This plate joins a service robot's round base to its torso. Datum: the base's axis and the plate's top face; +y is rearward, angles run from +x. 50 a year, indoors.

- Below: four 16 mm posts, tapped M6, at (±100, −40) and (±100, 130), their ends 8 mm under the datum.
- Above: the torso's foot, four M8 screws at (±60, 13) and (±60, 123).
- Around: a plastic pan, 248.3 mm inside radius at the top, narrowing 1 degree downward. It hangs from nine 4 mm countersunk screws: at (±229, ±9), at radius 200 on 54, 126, 234 and 306 degrees, and at radius 193 on 345 degrees.
- Electrical units, M3: (±12, −45), (±84, −45), (±122, −16), (±122, 96).
- A 32 mm cable bush at (0, −96).
- Load: 125 N m forward from the torso. Weight is welcome, as the plate lies below the robot's centre of mass.

The torso tries to tear its rear screws out: 125 N m over 110 mm is about 570 N on each of the two. The front posts push back with 125 / 0.17 = 735 N, 53 mm from the foot's front screws, so the plate bends with 39 N m. In 8 mm steel, over a strip 200 mm wide, that is about 18 MPa.

The same 8 mm gives an M8 screw one diameter of thread, so no nuts are needed underneath, where the pan would hide them. The M3 holes are tapped right through as well.

The plate is a laser-cut disc of 247.5 mm radius, which leaves 0.8 mm to the pan at the top. The cable hole is cut in the same pass; the screw holes are drilled in a jig, tapped and countersunk. It weighs 12 kg, low down where that helps. Powder coat keeps off rust, with the threads masked.

The part in CadQuery (millimetres):

```python
"""Deck. Drawn at its height in the robot: z = 0 is the floor, and the plate's top face, the datum, lies at z = 280."""

import math
import cadquery as cq

SIDES = (1, -1)
CLEAR = {4: 4.5, 6: 6.6}
SINK = 2.24
RIM_Z = (241, 280)
DECK_T = 8
DECK_R = 247.5
DECK_SCREW_GROUPS = {"pair": ((229, 9), (229, -9)), "single": ((200, 0),), "inner": ((193, 0),)}
DECK_SCREW_ANGLES = {0: "pair", 54: "single", 126: "single", 180: "pair", 234: "single", 306: "single", 345: "inner"}
UPPER_POSTS = (100, 85, (0, 45))
RISER = (0, -96)
RISER_D = 32
DECK_UNITS = (("Contactor", -48, -45, 0), ("Contactor", 48, -45, 0), ("Safety relay", -122, 40, 90), ("Brake chopper", 122, 40, 90))  # x, y and turn
COLUMN_Y = 68
FOOT_BOLTS = (60, 55)
UNITS = {"Contactor": (60, 37, 40), "Safety relay": (100, 80, 23), "Brake chopper": (100, 60, 30)}
EAR = 6


def corners(x, y, centre=(0, 0)):
    return [(centre[0] + a * x, centre[1] + b * y) for a in SIDES for b in SIDES]


def turned(x, y, angle):
    a = math.radians(angle)
    return x * math.cos(a) - y * math.sin(a), x * math.sin(a) + y * math.cos(a)


DECK_SCREWS = [turned(*at, a) for a, screws in DECK_SCREW_ANGLES.items() for at in DECK_SCREW_GROUPS[screws]]


def ears(name):
    return [(s * (UNITS[name][0] / 2 + EAR), 0) for s in SIDES]


def ear_holes(name, x, y, turn):
    return [(x + dx, y + dy) for dx, dy in (turned(*at, turn) for at in ears(name))]


result = (
    cq.Workplane("XY", origin=(0, 0, RIM_Z[1]))
    .circle(DECK_R)
    .extrude(-DECK_T)
    .pushPoints([RISER])
    .hole(RISER_D)
    .pushPoints(corners(*UPPER_POSTS))
    .hole(CLEAR[6])
    .pushPoints(DECK_SCREWS)
    .cskHole(CLEAR[4], round(SINK * 4, 2), 90)
    # M8 and M3 threads run right through the plate, drawn at their nominal diameters
    .pushPoints(corners(*FOOT_BOLTS, (0, COLUMN_Y)))
    .hole(8)
    .pushPoints([at for unit in DECK_UNITS for at in ear_holes(*unit)])
    .hole(3)
)
```
